Design the shaft of a servo motor's rotor, 2,000 a year. It runs at 3,000 rpm and passes 2.53 N m at the peak. Positions are from its front end.

| Neighbour | Interface |
|---|---|
| Pinion | pressed in the front end; shank 5.02 x 13 mm, 0.6 mm fillet |
| Lip seal | for a 12 mm shaft, from 1.3 to 8.3 mm |
| Front bearing | 12 mm bore, 12.6 to 20.6 mm |
| Two magnet cores | 14 mm bore, 33 to 96 mm, pressed on from the rear |
| Brake hub | 12 mm bore with 0.3 mm chamfers, 103.25 to 122.25 mm, 4 x 4 x 10 key; slides on from the rear and needs 0.8 mm forward for setting |
| Rear bearing | 10 mm bore, 135.45 to 143.45 mm; locates the rotor |
| Encoder magnet's holder | bonded in the rear end; shank 4.97 x 6 mm |

Both inner rings must be held axially. The rear end face lies at 149 mm.

Stress does not set the diameters: at the front circlip groove, 11.5 mm with a 5 mm bore inside, the peak gives only about 9 MPa. The neighbours' bores and the order of fitting do.

The thickest part is a 16 mm collar between front bearing and cores, a shoulder for both. From there the shaft steps down each way, so every piece slides over smaller diameters to its seat. The cores sit on 14.03 mm, a press fit. Behind them a 13.8 mm waist ends 0.8 mm before the hub, which leaves its setting room. The hub slides on 11.98 mm, whose end is the rear bearing's shoulder. Circlip grooves hold both inner rings.

The seal runs on 11.95 mm, so the front bearing passes without scoring the track.

42CrMo4 bar at 30 HRC is turned, keyed, hardened under the lip and ground. Undercuts at the bearings' and cores' shoulders give the wheel room. So does one at the step from the waist to the hub's seat, at 102.45 mm, 1.3 mm wide and 11.6 mm across. Without it, a wheel with a 0.3 mm corner radius that stops 0.2 mm short of the step would leave metal up to 0.3 + 0.2 = 0.5 mm from it. The chamfer in the hub's bore clears only 0.3 mm, so the hub could lose up to 0.2 mm of its 0.8 mm forward. Both ends have 5 mm bores with 60° mouths, which serve as centres and clear the pinion's fillet.

CAD program (build123d, mm):

```python
"""Rotor shaft."""

import math
from build123d import *

SLIP = 0.04  # twice the brake hub's clearance on the shaft
PRESS = 0.03  # interference of a ground pin or seat in a reamed hole
SNUG = 0.02  # interference of the key in its slot (P9)
SEAT = 0.01  # a shaft under a bearing, k5; the play of a motor bearing in its seat, H6
LEAD = 0.5  # lead-in chamfer
RELIEF_W, RELIEF = 1.3, 0.4  # undercut at a ground shoulder: width, and depth on the diameter
FRONT_BEARING = (12, 28, 8, 4.8, 20, 7)  # 6001: it floats, and passes the stator's bore
REAR_BEARING = (10, 26, 8, 4.8, 18, 7)  # 6000: it locates the rotor, next to the brake
ROTOR_CLIP = (11.5, 1.1, 1, 3.3, 1.8, 1.7, 3.3)  # DIN 471 12 x 1
TAIL_CLIP = (9.6, 1.1, 1, 3.3, 1.8, 1.5, 2.4)  # DIN 471 10 x 1
RING_AT = 20
RING_L = 31
SUN_SHANK_D = 5
SUN_SHANK_L = 13
SPIGOT_L = 4.5
SHIELD_AT, SHIELD_T = RING_AT + RING_L, 7.5
LIP_SEAL = (12, 22, 7)
FRONT_SEAT_Z = 1
WAVE_WASHER, SHIM_T = (23, 27.6, 0.3, 1.4), 0.2  # bore, outside, sheet, height
HOUSING_AT, HOUSING_L = SHIELD_AT + SHIELD_T, 122.5
SHEETS = 180
SHEET_T = 0.35
STACK_AT = 74
STACK_L = SHEETS * SHEET_T
CORE_BORE = 14
ROTOR_AT, ROTOR_L, ROTOR_COLLAR_D, ROTOR_WAIST_D, ROTOR_NOSE, ROTOR_CENTRE_D = 41, 149, 16, 13.8, (10.6, 1.8), 6.4
SEAL_TRACK_D = LIP_SEAL[0] - 0.05  # the bearing passes it without scoring it
ROTOR_KEY, ROTOR_KEY_DEPTH = (4, 10), 2.5  # DIN 6885 A 4 x 4 x 10
BRAKE_BODY_L = 19.5
HUB_BORE = 12
HUB_L = 19
ARMATURE_TO = 12.5
BRAKE_GAP, HUB_ROOM = 0.2, 0.8  # the hub is slid against a feeler in the gap, and locked by two set screws
REAR_AT = HOUSING_AT + HOUSING_L
BEARING_NIP = 0.05  # the rear bearing stands so far out of its seat, and the brake's flange clamps its outer ring
REAR_BEARING_Z = -SPIGOT_L - BEARING_NIP
BRAKE_BODY_AT = REAR_AT + REAR_BEARING_Z - BRAKE_BODY_L
BRAKE_AT = BRAKE_BODY_AT - BRAKE_GAP - ARMATURE_TO
HOLDER_SHANK_D = 5
HOLDER_SHANK_L = 6


def slope(angle):
    return math.tan(math.radians(angle))


def chamfered(corners):
    """A turned outline as (radius, z), with its chamfers cut."""
    points, out = [Vector(c[0] / 2, c[1]) for c in corners], []
    for k, (corner, at) in enumerate(zip(corners, points)):
        ends = (points[k - 1], points[(k + 1) % len(points)])
        out += [at + (end - at).normalized() * corner[2] for end in ends] if len(corner) > 2 else [at]
    return [(p.X, p.Y) for p in out]


def turned(corners):
    with BuildSketch(Plane.XZ) as half:
        Polygon(*chamfered(corners), align=None)
    return half.sketch


def undercut(d, start, end):
    """The corners of a groove of diameter d[1] in a face of diameter d[0]."""
    return [(d[0], start), (d[1], start), (d[1], end), (d[0], end)]


FRONT_BEARING_AT = SHIELD_AT + FRONT_SEAT_Z + SHIM_T + WAVE_WASHER[3]
NOSE_D, TAIL_D, CORE_SEAT_D, HUB_SEAT_D = FRONT_BEARING[0] + SEAT, REAR_BEARING[0] + SEAT, CORE_BORE + PRESS, HUB_BORE - SLIP / 2
NOSE_CLIP_Z, COLLAR_Z = FRONT_BEARING_AT - ROTOR_CLIP[2] - ROTOR_AT, FRONT_BEARING_AT + FRONT_BEARING[2] - ROTOR_AT
CORE_Z, HUB_Z, TAIL_Z = STACK_AT - ROTOR_AT, BRAKE_AT - ROTOR_AT, REAR_AT + REAR_BEARING_Z - ROTOR_AT
TAIL_CLIP_Z = TAIL_Z + REAR_BEARING[2]
ROTOR_OUTLINE = [
    (0, 0), (ROTOR_NOSE[0], 0), (SEAL_TRACK_D, ROTOR_NOSE[1]), (SEAL_TRACK_D, NOSE_CLIP_Z), *undercut((NOSE_D, ROTOR_CLIP[0]), NOSE_CLIP_Z, NOSE_CLIP_Z + ROTOR_CLIP[1])[1:],
    *undercut((NOSE_D, FRONT_BEARING[0] - RELIEF), COLLAR_Z - RELIEF_W, COLLAR_Z)[:3], (ROTOR_COLLAR_D, COLLAR_Z, 0.2), (ROTOR_COLLAR_D, CORE_Z),
    *undercut((CORE_SEAT_D, CORE_BORE - RELIEF), CORE_Z, CORE_Z + RELIEF_W)[1:], (CORE_SEAT_D, CORE_Z + STACK_L), (ROTOR_WAIST_D, CORE_Z + STACK_L + 1),
    (ROTOR_WAIST_D, HUB_Z - HUB_ROOM), *undercut((HUB_SEAT_D, HUB_BORE - RELIEF), HUB_Z - HUB_ROOM, HUB_Z - HUB_ROOM + RELIEF_W)[1:],
    (HUB_SEAT_D, TAIL_Z, 0.2), *undercut((TAIL_D, REAR_BEARING[0] - RELIEF), TAIL_Z, TAIL_Z + RELIEF_W)[1:],
    *undercut((TAIL_D, TAIL_CLIP[0]), TAIL_CLIP_Z, TAIL_CLIP_Z + TAIL_CLIP[1]), (TAIL_D, ROTOR_L, LEAD), (0, ROTOR_L)]
ROTOR_BORES = ((SUN_SHANK_D, SUN_SHANK_L + 1.5), (HOLDER_SHANK_D, HOLDER_SHANK_L + 1.5))


def reamed(d, depth):
    """A blind reamed hole, running to -z. Its mouth at z = 0 is a centre of 60 degrees, which clears the pinion's fillet."""
    with BuildPart() as hole:
        revolve(turned([(0, 0), (ROTOR_CENTRE_D, 0), (d, (d - ROTOR_CENTRE_D) / 2 / slope(30)), (d, -depth), (0, -depth - d / 2 * slope(20))]), Axis.Z)
    return hole.part


with BuildPart() as shaft:
    revolve(turned(ROTOR_OUTLINE), Axis.Z)
    for end, bore in zip((Plane.XY.reverse(), Plane.XY.offset(ROTOR_L)), ROTOR_BORES):
        with Locations(end):
            add(reamed(*bore), mode=Mode.SUBTRACT)
    with BuildSketch(Plane.YZ.offset(HUB_BORE / 2 - ROTOR_KEY_DEPTH)):
        with Locations((0, HUB_Z + HUB_L / 2)):
            SlotOverall(ROTOR_KEY[1], ROTOR_KEY[0] - SNUG, rotation=90)
    extrude(amount=ROTOR_KEY_DEPTH + 1, mode=Mode.SUBTRACT)

result = shaft.part
```
